The pelvis joins both hip pitch drives and the waist of a running two-legged robot. Two are needed a year. Take as datum the point where the two pitch axes meet; each axis falls 15° outward. Each drive's back face lies 32 mm out along its axis. It has a 135.9 mm spigot, 2.5 mm long, and eight M4 screws on a 153 mm circle, at 36°, 72°, 108° and 144° to each side of the lowest point. Its circuit board and leads stand about 9 mm behind that face. The waist's seat has a groove 60 mm wide and 2 mm deep, running fore and aft, whose floor comes 82 mm above the datum; its four M6 screws are 17 mm to the side and 40 mm fore and aft of centre. A 28 mm cable junction enters from behind, 20 mm below the datum. The waist's lead rises through a 24 mm hole in the middle of its seat. A 28 mm port, 32 mm above the datum, runs through front and back; a blanking plug at each end keeps fingers and rain off the drives' boards. A belly guard is held from below by two M4 screws, 14 mm fore and aft of the datum. Each drive face sees 320 N m of torque and up to 320 N m of tilt.

Two tilted faces and a level top must keep their angles under shock, so I make this one block of 7075, milled, with an angle plate for the canted faces. At two a year a casting pattern can't pay.

The body is a drum of 81 mm radius, hollowed by a 120 mm bore from side to side. The faces lean, so it is about 110 mm wide at the top and narrows downward. A 136 mm pocket, 11 mm deep, centres each drive and clears its board. It leaves a rim of 13 mm for the M4 threads.

Tilt pulls the worst screw with 320 × 0.81 / (3.0 × 0.0765) = 1.1 kN. Torque puts 320 / 0.0765 / 8 = 520 N across each.

On top a tongue 59.7 mm wide enters the seat's groove. It stands 2.3 mm high, so the seat bears on the tongue alone and can't rock on the shoulders.

The front wall has no opening but the port. Three slots in it, 11 mm high and 18 to 36 mm long, would save about 50 g, but they would open straight into the bore, and water or a thin finger could reach the drives' boards in spite of the plugs.

The part in FreeCAD (millimetres):

```python
"""Pelvis."""

import math
import FreeCAD as App
import Part
from FreeCAD import Vector

CANT = 15  # the hip pitch axes fall outward
LEAD = 0.4  # lead-in chamfer
RELIEF = 0.3  # a face that must not bear stands back by this
PITCH = {4: 0.7, 6: 1}
CORE = {4: 3.3, 6: 5}  # tap drills
DRUM = {"large": dict(d=162, bolts=153)}
LARGE_PILOT = 136
PELVIS_FACE, PELVIS_TOP, PELVIS_WINDOW, PELVIS_POCKET = 32, 82, 120, 11
PELVIS_R = DRUM["large"]["d"] / 2
PELVIS_DROP = PELVIS_FACE * math.sin(math.radians(CANT))
PELVIS_PORT = 28
PELVIS_PORT_Z = 32
SOCKET_Z = -20
PITCH_CLOCK, PITCH_BOLTS = 18, (18, 54, 90, 126, 198, 234, 270, 306)
BELLY_BOLTS = (-14, 14)
HEAD_BOLTS, HEAD_GROOVE = ((17, 40), (-17, 40), (17, -40), (-17, -40)), 2
TONGUE_PLAY = 0.3  # off the width of the pelvis's tongue in that groove
THIGH_HALF = 30
X, Y, Z = Vector(1, 0, 0), Vector(0, 1, 0), Vector(0, 0, 1)


def polar(r, angle):
    return r * math.cos(math.radians(angle)), r * math.sin(math.radians(angle))


def outline(circles, x):
    """Arcs (y, z, radius) joined anticlockwise by their tangents."""
    pairs = list(zip(circles, circles[1:] + circles[:1]))
    normals = [math.atan2(b[1] - a[1], b[0] - a[0]) - math.acos((a[2] - b[2]) / math.dist(a[:2], b[:2])) for a, b in pairs]

    def on(c, t):
        return Vector(x, c[0] + c[2] * math.cos(t), c[1] + c[2] * math.sin(t))

    edges = []
    for (a, b), came, goes in zip(pairs, normals[-1:] + normals, normals):
        sweep = (goes - came) % math.tau
        edges.append(Part.Arc(on(a, came), on(a, came + sweep / 2), on(a, goes)).toShape())
        edges.append(Part.LineSegment(on(a, goes), on(b, goes)).toShape())
    return Part.Face(Part.Wire(edges))


def block(x0, x1, y0, y1, z0, z1):
    return Part.makeBox(abs(x1 - x0), abs(y1 - y0), abs(z1 - z0), Vector(min(x0, x1), min(y0, y1), min(z0, z1)))


def drilled(body, at, way, d, depth):
    """Cuts a round hole at each place, in from a face that looks along way."""
    for p in at:
        body = body.cut(Part.makeCylinder(d / 2, depth, p, -way))
    return body


def tapped(body, at, way, m, depth):
    """A blind thread, and the tap drill's run-out under it."""
    body = drilled(body, at, way, m, depth)
    return drilled(body, at, way, CORE[m], depth + 2 * PITCH[m])


def pitch_axis(side):
    """z runs out along a hip pitch axis, and x down."""
    return App.Placement(Vector(0, 0, 0), App.Rotation(Z, 90 - 90 * side) * App.Rotation(Y, 90 + CANT))


PELVIS_OUTLINE = [(0, -PELVIS_DROP, PELVIS_R), (44, PELVIS_TOP - 6, 6), (-44, PELVIS_TOP - 6, 6)]
PELVIS_BLANK = 57


def make_pelvis():
    pelvis = outline(PELVIS_OUTLINE, -PELVIS_BLANK).extrude(Vector(2 * PELVIS_BLANK, 0, 0))
    for side in (1, -1):
        face = pitch_axis(side) * App.Placement(Vector(0, 0, PELVIS_FACE), App.Rotation())
        centre, out = face.Base, face.Rotation.multVec(Z)
        pelvis = pelvis.cut(Part.makeBox(240, 240, 80, Vector(-120, -120, 0)).transformed(face.toMatrix()))
        pelvis = pelvis.cut(Part.makeCone(LARGE_PILOT / 2 + LEAD, LARGE_PILOT / 2, LEAD, centre, -out))
        pelvis = drilled(pelvis, [centre], out, LARGE_PILOT, PELVIS_POCKET)
        bolts = [face.multVec(Vector(*polar(DRUM["large"]["bolts"] / 2, PITCH_CLOCK + a), 0)) for a in PITCH_BOLTS]
        pelvis = tapped(pelvis, bolts, out, 4, 7.5)
        pelvis = pelvis.cut(block(side * (THIGH_HALF - TONGUE_PLAY / 2), side * 70, -70, 70, PELVIS_TOP - HEAD_GROOVE - RELIEF, PELVIS_TOP))  # leaves a tongue, on whose top alone the drum seat bears
    pelvis = drilled(pelvis, [Vector(70, 0, -PELVIS_DROP)], X, PELVIS_WINDOW, 140)
    pelvis = drilled(pelvis, [Vector(0, 0, PELVIS_TOP)], Z, 24, 40)
    pelvis = tapped(pelvis, [Vector(x, y, PELVIS_TOP) for x, y in HEAD_BOLTS], Z, 6, 12)
    pelvis = drilled(pelvis, [Vector(0, -90, PELVIS_PORT_Z)], -Y, PELVIS_PORT, 180)  # plugged at both ends; the front has no other opening
    pelvis = drilled(pelvis, [Vector(0, 90, SOCKET_Z)], Y, PELVIS_PORT, 90)
    pelvis = drilled(pelvis, [Vector(0, y, -PELVIS_DROP - PELVIS_R) for y in BELLY_BOLTS], -Z, 4, 30)
    return pelvis.removeSplitter()


result = make_pelvis()
Part.show(result)
```
